I need the main body of a hand-held eyelash curler: thumb grip, pivot and upright guides. Datum is the pivot's centre, with Y along the pivot, Z up and X toward the eye.

- Pivot: a lever 2.86 mm thick turns at y = 0. Its pin is 1.9 mm thick up to y = +1.5, then 1.2 mm; its head seats at y = -2.4 and its tail closes at y = +2.4.
- A carrier with two 2.5 mm holes at x 9.9, y ±15.6 slides along Z from 21.4 to 30.7.
- A plate 0.8 mm thick and 6 mm high, curved to a 17.5 mm outside radius about x 18.9, is fixed beside those places, with its foot at z 33.6 there, falling to z 33.4 at its rounded ends, on which it stands.
- Fully open, two 1.5 mm wires must rest against this part with up to 48 N, their axes through x 5.5, y ±4.6, z 9.6.

The thumb pushes 10 N near x -10, z -47, through an opening of at least 13 x 20 mm. The plate is pushed up with 38 N. Damp bathroom; 300,000 a year.

One 2.2 mm wire can be thumb loop, shank, fork and both guides, so no joint lies between thumb and guides. It is stainless 304 for the damp. In the fork, half of the 38 N acts about 15 mm from each strand's root, which gives 19 x 15 / 1.045, about 270 MPa, if the plate gives no help. That is above annealed yield, so I ask for wire drawn to about 600 MPa.

A 2 mm hole would leave 0.1 mm a side of a round strand. Each is coined to a cheek 4.4 mm wide and 0.9 mm thick, with a 3 mm slot between them for the lever. One hole is 2.0 mm and the other 1.3 mm, so that the pin's step bears on the far cheek.

Above the cheeks the strands fork, and the open link wires come to rest there. The posts then run straight and parallel. Each tip is domed and coined with a curved seat about 2 mm wide, a ledge under the plate, and an outside groove for the welding electrode. Bending comes first, then two press tools do the coining and piercing.

The model, in CadQuery:

```python
"""Frame."""

import cadquery as cq
from math import cos, radians, sin, tan

WIRE = 2.2
SHANK_ANGLE = 21.5
FRAME_STRAND, FRAME_NECK = 1.5, 1.4  # half the spacing of the strands, at the cheeks and at the loop
FRAME_LOOP = [(53.8, 0, 5), (60.3, 13, 8.5), (42.8, 20, 11.5), (29.3, 0, 6)]  # corners: along the shank, out from it, radius
CHEEK_T, CHEEK_W, CHEEK_END_W = 0.9, 4.4, 3.6
CHEEK_BELOW, CHEEK_ABOVE, CHEEK_RAMP = 4.4, 3.7, 1.2
FORK_AT, FORK_R = 5.1, 4.4
KNEE_Z, KNEE_R = 18, 7.5
POST_TOP, TIP_R = 39.7, 1
SEAT_Z = 33.4  # the ledge on each post, on which the plate stands while it is welded
MARK_W, MARK_L, MARK_DEPTH, MARK_DROP = 0.7, 5, 0.3, 0.4  # a groove coined in each post, which takes the welding electrode
FLAT_T = 0.4 * WIRE
FLAT_GAP = WIRE / 2  # the lever's arm is two flats, with this gap between them
RIVET_D = 1.9
TAIL_D = 1.2
RIVET_PLAY = 0.1
END_PLAY = 0.14
JAW_X, JAW_R, JAW_TILT = 18.9, 17.1, 23
POST_R, POST_ANGLE = 18, 60
CARRIER_Z = 32.6
CARRIER_T, PLATE_T = 0.6, 0.8
PAD_H = 4
PLATE_H = 6
SIDES = (1, -1)
ARM_T = 2 * FLAT_T + FLAT_GAP
SLOT = ARM_T + END_PLAY
CHEEK_OUT = SLOT / 2 + CHEEK_T
FALL = tan(radians(JAW_TILT))
POST_X, POST_Y = JAW_X - POST_R * cos(radians(POST_ANGLE)), POST_R * sin(radians(POST_ANGLE))
CARRIER_AT = cq.Vector(JAW_X, 0, CARRIER_Z)
PAD_AT = CARRIER_AT + cq.Vector(0, 0, CARRIER_T)
PLATE_AT = PAD_AT + cq.Vector(0, 0, PAD_H)
SHANK = cq.Plane((0, 0, 0), (-sin(radians(SHANK_ANGLE)), 0, -cos(radians(SHANK_ANGLE))), (0, -1, 0))


def bent_wire(corners, d):
    """A round wire through corners (point, bend radius)."""
    points = [point for point, _ in corners]
    edges, at = [], points[0]
    for before, (point, r), after in zip(points, corners[1:], points[2:]):
        back, on = (before - point).normalized(), (after - point).normalized()
        half = back.getAngle(on) / 2
        start, end = point + back * (r / tan(half)), point + on * (r / tan(half))
        middle = point + (back + on).normalized() * (r / sin(half) - r)
        edges += [cq.Edge.makeLine(at, start), cq.Edge.makeThreePointArc(start, middle, end)]
        at = end
    edges.append(cq.Edge.makeLine(at, points[-1]))
    path = cq.Wire.assembleEdges(edges)
    section = cq.Plane(points[0], normal=points[1] - points[0])
    return cq.Workplane(section).circle(d / 2).sweep(path, transition="transformed")


def finger_loop(rows, root, along, out, neck):
    """The corners of a loop, which crosses over from the far strand to the near one."""
    return [(root + along * s + out * o + cq.Vector(0, neck * y, 0), r) for (s, o, r), y in zip(rows, (1, 0.2, -1, -1))]


def frame_corners():
    far, near = ([(cq.Vector(POST_X, side * POST_Y, POST_TOP), 0), (cq.Vector(POST_X, side * POST_Y, KNEE_Z), KNEE_R),
                  (cq.Vector(0, side * FRAME_STRAND, 0) - SHANK.xDir * FORK_AT, FORK_R)] for side in SIDES)
    return far + finger_loop(FRAME_LOOP, cq.Vector(0, 0, 0), SHANK.xDir, SHANK.yDir, FRAME_NECK) + near[::-1]


def jaw_plane(angle):
    """An upright section through the jaws: x outward, y up."""
    out = cq.Vector(-cos(angle), sin(angle), 0)
    return cq.Plane(out * JAW_R - cq.Vector(0, 0, FALL * JAW_R * (1 - cos(angle))), out, (out.y, -out.x, 0))


def plate_face(angle):
    """Tangent to the plate's middle surface, half way up: y up, z outward."""
    plane = jaw_plane(radians(angle))
    return cq.Plane(plane.origin + cq.Vector(0, 0, PLATE_H / 2), plane.zDir * -1, plane.xDir)


corners = frame_corners()

# Cheeks: each strand is coined flat at the pivot
frame = (
    cq.Workplane(SHANK)
    .workplane(offset=SLOT / 2)
    .moveTo(-CHEEK_ABOVE, CHEEK_END_W / 2)
    .threePointArc((0, CHEEK_W / 2), (CHEEK_BELOW, CHEEK_END_W / 2))
    .lineTo(CHEEK_BELOW, -CHEEK_END_W / 2)
    .threePointArc((0, -CHEEK_W / 2), (-CHEEK_ABOVE, -CHEEK_END_W / 2))
    .close()
    .extrude(CHEEK_T)
    .mirror("XZ", union=True)
)

# Ramps lead from each cheek to the round wire of the shank and of the fork
feet = []
for side, (top, knee, (fork, _), (loop, _)) in zip(SIDES, (corners[:4], corners[:-5:-1])):
    down, up = (loop - fork).normalized(), (knee[0] - fork).normalized()
    foot, root = fork + down * (FORK_AT + CHEEK_BELOW + CHEEK_RAMP), fork + up * CHEEK_RAMP
    for s, point, heading in ((CHEEK_BELOW, foot, down), (-CHEEK_ABOVE, root, up * -1)):
        flat_end = cq.Plane(SHANK.xDir * s + cq.Vector(0, side * (SLOT + CHEEK_T) / 2, 0), SHANK.yDir, SHANK.xDir)
        round_end = cq.Plane(point, SHANK.yDir - heading * SHANK.yDir.dot(heading), heading)
        ramp = (
            cq.Workplane(flat_end)
            .rect(CHEEK_END_W, CHEEK_T)
            .copyWorkplane(cq.Workplane(round_end))
            .circle(WIRE / 2)
            .loft()
        )
        frame = frame.union(ramp)
    frame = frame.union(bent_wire([top, knee, (root, 0)], WIRE))
    feet.append((foot, 0))
frame = frame.union(bent_wire([feet[0], *corners[3:-3], feet[1]], WIRE))

# The rivet's shank passes the near cheek, and its shoulder bears on the far one
for toward, d in ((1, RIVET_D), (-1, TAIL_D)):
    frame = frame.cut(cq.Workplane("XZ").circle((d + RIVET_PLAY) / 2).extrude(toward * 2 * CHEEK_OUT))

# Post tips: each is domed, and has a seat for the plate inside and the electrode's groove outside
frame = frame.edges(">Z").fillet(TIP_R)
frame = frame.cut(
    cq.Workplane("XY", origin=(JAW_X, 0, SEAT_Z)).circle(JAW_R + PLATE_T / 2).extrude(POST_TOP - SEAT_Z)
)
for side in SIDES:
    face = plate_face(side * POST_ANGLE)
    post = cq.Plane(PLATE_AT + face.origin, face.xDir, face.zDir)
    frame = frame.cut(
        cq.Workplane(post)
        .workplane(offset=POST_R - JAW_R + WIRE / 2 - MARK_DEPTH)
        .center(0, -MARK_DROP)
        .slot2D(MARK_L, MARK_W, 90)
        .extrude(WIRE)
    )

result = frame
```
